The left side of a toy quadcopter's body has an opening that a trim part should fill. It should look like a light metal truss. In mm: x outward from the middle, y rearward from the arms, z from the floor.

- The opening's front edge runs through y -39, z 69.4; y -46, z 79.5; y -45, z 97; and y -34.5, z 105.5. Two ribs of the nose lie behind it at z 82.5 and 93.5.
- The outer face continues the nose's cheek. From x 15.2 at y -46 the cheek widens rearward by 19 degrees, bends with a radius of 30 about y -32, where it is at x 19.6, and then widens by 0.6 degrees. Near z 100 and z 72 the column's face turns in to the nose's shoulder and chin.
- The frame offers a 2.1 hole at y -12, z 78, and a boss for a 1.7 screw at y 8.4, z 78. Both end about 1 inside the outer face.
- The frame's side wall is at x 14.4 near y -23.
- A stay of the arm, 2.2 wide, leaves the body at y 0. Its underside is at z 84.35 at x 19.4 and rises outward by 14 degrees.
- No flight load reaches it, but hands press on it.
- 50,000 a year.

A sheet-metal trim would need a press tool and bent fixings. Moulded ABS carries its own peg and flanges, takes silver paint well, and follows the cheek's curve.

The plate is 0.95 mm thick and pierced by eight slots and a round eye, which give the truss look. Its front column fills the opening's edge with a gap of about 0.2 mm, and a band runs back along the body to the fixings. A straight top edge would be at z 84.37 at y 0 and touch the arm's stay by 0.02 mm. So a notch from y -2 to y 2 takes the edge down to z 84.05, 0.3 mm below the stay. One 1.9 mm peg and one screw set the plate's place, and the nose's ribs stand behind the front edge against a push.

Peg, screw and ribs alone would not hold that edge against a pull. A fingernail that pulls with 1 N at y -40 would bend the band by 43 N mm at the slot beside the screw, where 4.3 mm of its height is left. That gives 66 MPa, and ABS yields at about 40. So the front edge has a tongue between the two ribs, 6 mm high and 1 mm thick, that reaches about 1.5 mm forward behind the nose's wall, with 0.1 mm of room. Held at both ends, the band bends by about 3 N mm at the slot, which gives 5 MPa. The plate goes in front edge first, and then swings in onto its peg.

The tall column is the part that a thumb would push in. A flange 1.1 mm thick runs up its rear edge to stiffen it. A second, level flange reaches inward to within 0.1 mm of the frame's wall, so that a press on the column ends on the frame.

The model, in FreeCAD:

```python
"""Left plate."""

import math
import FreeCAD as App
import Part
from FreeCAD import Vector

WALL, SKIN = 0.95, 0.8  # SKIN: the polypropylene shells, which give in a crash
RIB_T = 1.1  # at the root
DRAFT = 1.0
FINE_DRAFT = 0.6  # ribs, bosses, bores and long walls
CLEAR_D = 1.9
NOSE_EDGE_R = 2.6
NOSE_Y, NOSE_LOW_Z, NOSE_HIGH_Z, NOSE_HALF, RIDGE_HALF = -67, 81, 93.5, 8, 6.5
CROWN_Y, CROWN_Z, CROWN_R, SHOULDER_ANGLE = -26, 126.2, 60, 35
BODY_HALF = 20
CHEEK_Y = -32
CHIN_Y = -33
CHIN_HALF = 9
CHIN_ANGLE = 50
KEEL_Z = 62
KEEL_HALF = 15
KEEL_FULL_Y = -22
KEEL_END = 29
WINDOW = [(-39, 69.4), (-46, 79.5), (-45, 97), (-34.5, 105.5)]  # front edge of the side opening, y and z
PLATE_GAP, PLATE_COLUMN_Y, PLATE_END, PLATE_LOW_Z, PLATE_TOP_Z, PLATE_KNEE_Y = 0.15, -31, 12, 73, 84.2, -22
PLATE_SLOTS = [(-40.2, 97, 5, 2.8, 15), (-41.4, 91.4, 5.4, 3, 15), (-41.6, 85.6, 5.4, 3, 15),  # y, z, length, width, angle
               (-34.6, 100.4, 3.6, 2.2, 90), (-35, 93.2, 3.8, 2.2, 90), (-35, 86.6, 3.6, 2.2, 90), (-28.4, 78, 14, 6, 28), (2.6, 78.6, 8.4, 2.8, 68)]
PLATE_EYE = (-40.6, 78.8, 6)
PLATE_FIX_Z, PLATE_PEG_Y, PLATE_PEG_D, PLATE_SCREW_Y = 78, -12, 1.9, 8.4
PLATE_FLANGE_X = 16.6
PLATE_FLANGE_TOP_Z = 99
PLATE_NOTCH_HALF, PLATE_NOTCH_Z = 2, 84.05  # under the arm's stay
TONGUE_YS, TONGUE_ZS, TONGUE_T = (-47, -44.4), (85, 91), 1  # from behind the nose's wall to just before the column's slots
CHASSIS_HALF = 14.6
CHASSIS_L = 26
RIGHT = Vector(-1, 0, 0)
ASTERN = Vector(0, 1, 0)
SIDES = (1, -1)


def sin(degrees):
    return math.sin(math.radians(degrees))


def cos(degrees):
    return math.cos(math.radians(degrees))


def tan(degrees):
    return math.tan(math.radians(degrees))


def plane(x_dir, z_dir):
    """Placement that takes the XY plane to a plane through the origin."""
    return App.Placement(Vector(0, 0, 0), App.Rotation(x_dir, z_dir.cross(x_dir), z_dir, "ZXY"))


XY = plane(Vector(1, 0, 0), Vector(0, 0, 1))
XZ = plane(Vector(1, 0, 0), Vector(0, -1, 0))
YZ = plane(Vector(0, 1, 0), Vector(1, 0, 0))


def outline(points, inset=0):
    """A polygon in the XY plane; a third number at a point rounds that corner. With inset, its sides move inward."""
    following = points[1:] + points[:1]
    turn = math.copysign(1, sum(a[0] * b[1] - b[0] * a[1] for a, b in zip(points, following)))
    corners = []
    for before, point, after in zip(points[-1:] + points[:-1], points, following):
        p = Vector(point[0], point[1], 0)
        u = (Vector(before[0], before[1], 0) - p).normalize()
        v = (Vector(after[0], after[1], 0) - p).normalize()
        bend = turn * v.cross(u).z  # positive where the corner points outward
        p = p + (u + v) * (inset / bend)
        if len(point) > 2:
            radius = point[2] - math.copysign(inset, bend)
            half = u.getAngle(v) / 2
            reach = radius / math.tan(half)
            middle = p + (u + v).normalize() * (radius / math.sin(half) - radius)
            corners.append((p + u * reach, middle, p + v * reach))
        else:
            corners.append((p,))
    edges = []
    for corner, after in zip(corners, corners[1:] + corners[:1]):
        if len(corner) > 1:
            edges.append(Part.Arc(*corner).toShape())
        edges.append(Part.LineSegment(corner[-1], after[0]).toShape())
    return Part.Face(Part.Wire(edges))


def symmetric(half):
    """A list of points and its mirror image about the second axis."""
    return [*half, *[(-p[0], *p[1:]) for p in reversed(half) if p[0]]]


def slot(x, y, length, width, angle):
    """A slot in the XY plane, turned about its centre."""
    r, c = width / 2, (length - width) / 2
    face = Part.Face(Part.Wire([
        Part.LineSegment(Vector(-c, -r, 0), Vector(c, -r, 0)).toShape(),
        Part.Arc(Vector(c, -r, 0), Vector(c + r, 0, 0), Vector(c, r, 0)).toShape(),
        Part.LineSegment(Vector(c, r, 0), Vector(-c, r, 0)).toShape(),
        Part.Arc(Vector(-c, r, 0), Vector(-c - r, 0, 0), Vector(-c, -r, 0)).toShape(),
    ]))
    face.rotate(Vector(0, 0, 0), Vector(0, 0, 1), angle)
    face.translate(Vector(x, y, 0))
    return face


def prism(x, y0, y1, z0, z1, length, draft=0):
    """A rectangle square to the X axis, extruded to the right and narrowing by its draft."""
    d = length * tan(draft)
    wedge = Part.makeWedge(y0, 0, z0, z0 + d, y0 + d, y1, length, z1, z1 - d, y1 - d)
    place = App.Placement(Vector(x, 0, 0), App.Rotation(Vector(0, 0, 1), 90))
    return wedge.transformed(place.toMatrix())


def carved(views, inset=0):
    """The body that has these outlines, each seen square to its plane; with inset, the room inside its walls."""
    body = None
    for place, points in views:
        slab = outline(points, inset).translated(Vector(0, 0, -200)).extrude(Vector(0, 0, 400))
        slab = slab.transformed(place.toMatrix())
        body = body.common(slab) if body else slab
    return body.removeSplitter()


def keel_floor(y):
    """Height of the keel's inner face, which has draft toward the tail."""
    return KEEL_Z + SKIN + (KEEL_END - y) * tan(FINE_DRAFT)


def body_half(y):
    return BODY_HALF + (y - CHEEK_Y) * tan(FINE_DRAFT)


def cheek_half(y):
    return NOSE_HALF + (y - NOSE_Y) * (BODY_HALF - NOSE_HALF) / (CHEEK_Y - NOSE_Y)


def nose_skin(inset=0):
    """Ridge, shoulders, cheeks and chin, running on past the keel's end."""
    end, rise = KEEL_END + 10, (KEEL_END + 10 - CROWN_Y) * tan(FINE_DRAFT)
    floor = lambda y: KEEL_Z + (keel_floor(y) - SKIN - KEEL_Z) * inset / SKIN
    shoulder = lambda x, z: x * cos(SHOULDER_ANGLE) + z * sin(SHOULDER_ANGLE)
    chin = lambda x, z: x * cos(CHIN_ANGLE) - z * sin(CHIN_ANGLE)
    views = [(YZ, [(NOSE_Y, NOSE_LOW_Z), (CHIN_Y, floor(CHIN_Y)), (end, floor(end)), (end, CROWN_Z + rise), (CROWN_Y, CROWN_Z, CROWN_R), (NOSE_Y, NOSE_HIGH_Z)]),
             (XY, symmetric([(cheek_half(NOSE_Y - 4), NOSE_Y - 4), (BODY_HALF, CHEEK_Y, 30), (body_half(end), end + 2)]))]
    for side in SIDES:
        for angle, profile in (
            (SHOULDER_ANGLE, [(NOSE_Y - 5, shoulder(RIDGE_HALF, NOSE_HIGH_Z - 4)), (CROWN_Y, shoulder(RIDGE_HALF, CROWN_Z), CROWN_R * 1.45), (end + 4, shoulder(RIDGE_HALF, CROWN_Z) + rise)]),
            (-CHIN_ANGLE, [(NOSE_Y - 5, chin(RIDGE_HALF - 0.4, NOSE_LOW_Z + 2.8)), (CHIN_Y, chin(CHIN_HALF, KEEL_Z), 20), (KEEL_FULL_Y, chin(KEEL_HALF, KEEL_Z), 20), (end + 4, chin(KEEL_HALF, KEEL_Z) + rise)]),
        ):
            normal = Vector(side * cos(angle), 0, sin(angle))
            views.append((plane(ASTERN, ASTERN.cross(normal)), [*profile, (profile[-1][0], -200), (profile[0][0], -200)]))
    skin = carved(views, inset)
    return skin.makeFillet(NOSE_EDGE_R - inset, skin.Edges)


def chassis_half(y):
    return CHASSIS_HALF - abs(y) * tan(FINE_DRAFT)


(y0, z0), *front, (y1, z1) = [(y + PLATE_GAP * 1.4, z) for y, z in WINDOW]
edge = [(y0, z0 + PLATE_GAP), *front, (y1 - PLATE_GAP, z1 - PLATE_GAP * 2), (PLATE_COLUMN_Y, z1 - PLATE_GAP * 2), (PLATE_COLUMN_Y, PLATE_TOP_Z + 0.6, 2),
        (PLATE_END, PLATE_TOP_Z, 2), (PLATE_END, PLATE_LOW_Z, 2), (PLATE_KNEE_Y, PLATE_LOW_Z)]
through = Vector(0, 0, 2 * BODY_HALF)
plate = outline(edge).extrude(through)
for y, z, length, width, angle in PLATE_SLOTS:
    plate = plate.cut(slot(y, z, length, width, angle).extrude(through))
for y, z, diameter in (PLATE_EYE, (PLATE_SCREW_Y, PLATE_FIX_Z, CLEAR_D)):
    plate = plate.cut(Part.makeCylinder(diameter / 2, 2 * BODY_HALF, Vector(y, z, 0)))
plate = plate.cut(Part.makeBox(2 * PLATE_NOTCH_HALF, 1, 2 * BODY_HALF, Vector(-PLATE_NOTCH_HALF, PLATE_NOTCH_Z, 0)))
plate = plate.transformed(YZ.toMatrix())
plate = plate.common(nose_skin())
plate = plate.cut(nose_skin(WALL))

peg = Part.makeCone(PLATE_PEG_D / 2, PLATE_PEG_D / 2 - 3 * tan(DRAFT), 3, Vector(body_half(PLATE_PEG_Y) - WALL / 2, PLATE_PEG_Y, PLATE_FIX_Z), RIGHT)
plate = plate.fuse(peg)

back, low = BODY_HALF - WALL * 0.8, PLATE_TOP_Z - RIB_T  # a flange stiffens the column and bears on the chassis
flange_y = PLATE_COLUMN_Y - 0.1
plate = plate.fuse(prism(back, flange_y - RIB_T, flange_y, low, PLATE_FLANGE_TOP_Z, back - PLATE_FLANGE_X, FINE_DRAFT))
plate = plate.fuse(prism(back, flange_y - RIB_T, 5 - CHASSIS_L, low, PLATE_TOP_Z, back - chassis_half(CHASSIS_L - 5) - 0.1, FINE_DRAFT))

behind = lambda y, depth: (cheek_half(y) - depth / cos(19), y)  # a point this deep under the cheek's face
(tip, root), (foot, top), face = TONGUE_YS, TONGUE_ZS, SKIN + 0.1
tongue = carved([(XY, [behind(tip, face), behind(root, face), behind(root - 0.1, face + TONGUE_T), behind(tip + 0.1, face + TONGUE_T)]),
                 (XZ, [(10, foot + 0.05), (15, foot), (15, top), (10, top - 0.05)])])  # the tongue holds the front edge against a pull
plate = plate.fuse(tongue)

result = plate.removeSplitter()
Part.show(result)
```
